Each car in this solar racing kit needs four tyres, 80,000 a year in all. Children fit them by hand, without glue, and they must stay on.

Datum is the wheel's inner side. The rim is 27.2 mm across there and tapers to 26.9 mm at 10.3 mm out. It then steps down to a lip of 23.4 mm that runs to 11.5 mm. The axle's centre is 16 mm above the ground. The edge of the car's deck is only 0.7 mm inboard of the datum, so nothing may stand out on that side.

The driven pair must pass a starting pull of 0.2 N to a smooth floor while carrying at least 0.5 N between them. A leaning child puts 13.3 N on one tyre. Drag matters, as the motor is very weak. It should look like a racing tyre.

Passing 0.2 N with 0.5 N on the wheels asks for a friction of 0.4. A thermoplastic rubber gives that on a clean floor, and it is injection moulded like any plastic.

The bore is 0.35 mm smaller in radius than the rim, a stretch of under 3%: enough to hold, and easy for a child. On the outer side a 1.2 mm sidewall reaches in over the face of the rim's shoulder and round its lip. It stops the tyre as it goes on and keeps it from creeping inward to the deck.

The tyre is 32 mm across, 11.5 mm wide and flat on the inner side. Shoulders are rounded to 1.8 mm. The tread has 20 zigzag grooves across and three round, only 0.4 mm deep, so it strips out of a mould without segments. Below them a solid carcass of over 2 mm remains. A fine ring on the outer sidewall is decoration.

The model, in CadQuery:

```python
"""Tyre."""

import cadquery as cq

TYRE_R, TYRE_W = 16, 11.5
RIM_R = 13.6
SIDEWALL_T = 1.2
LIP_R = 11.7
TYRE_STRETCH = 0.35  # on the radius of seat and lip
SHOULDER_R = 1.8
TREAD_BLOCKS, TREAD_ROW, TREAD_ZIGZAG, GROOVE_W, GROOVE_DEPTH = 20, 2.6, 1, 0.6, 0.4
SIDEWALL_RING_R, SIDEWALL_RING_W, SIDEWALL_RING_DEPTH = 12.3, 0.3, 0.15

seat, lip, shoulder = RIM_R - TYRE_STRETCH, LIP_R - TYRE_STRETCH, TYRE_W - SIDEWALL_T
rows = [TYRE_W / 2 + k * TREAD_ROW for k in (-1, 0, 1)]


def carcass(sink):
    r = TYRE_R - sink
    return (
        cq.Workplane("XZ")
        .moveTo(seat, 0)
        .lineTo(r - SHOULDER_R, 0)
        .tangentArcPoint((SHOULDER_R, SHOULDER_R))
        .lineTo(r, TYRE_W - SHOULDER_R)
        .tangentArcPoint((-SHOULDER_R, SHOULDER_R))
        .lineTo(lip, TYRE_W)
        .lineTo(lip, shoulder)
        .lineTo(seat, shoulder)
        .close()
        .revolve(360, (0, 0, 0), (0, 1, 0))
    )


zigzag = [(TREAD_ZIGZAG * (k % 2 - 0.5), z) for k, z in enumerate([-0.5, *rows, TYRE_W + 0.5])]
tyre = carcass(0)

# Tread: zigzag grooves across, three grooves round, and the carcass as their floor
groove = (
    cq.Workplane("YZ", origin=(TYRE_R - 2, 0, 0))
    .polyline([*((y + GROOVE_W / 2, z) for y, z in zigzag), *((y - GROOVE_W / 2, z) for y, z in reversed(zigzag))])
    .close()
    .extrude(3)
)
for k in range(TREAD_BLOCKS):
    tyre = tyre.cut(groove.rotate((0, 0, 0), (0, 0, 1), 360 * (k + 0.5) / TREAD_BLOCKS))
tyre = tyre.cut(
    cq.Workplane("XZ")
    .pushPoints([(TYRE_R, z) for z in rows])
    .rect(2, GROOVE_W)
    .revolve(360, (0, 0, 0), (0, 1, 0))
)
tyre = tyre.union(carcass(GROOVE_DEPTH))

# Ring on the outer sidewall
tyre = tyre.cut(
    cq.Workplane("XZ")
    .pushPoints([(SIDEWALL_RING_R, TYRE_W)])
    .rect(SIDEWALL_RING_W, 2 * SIDEWALL_RING_DEPTH)
    .revolve(360, (0, 0, 0), (0, 1, 0))
)

result = tyre
```
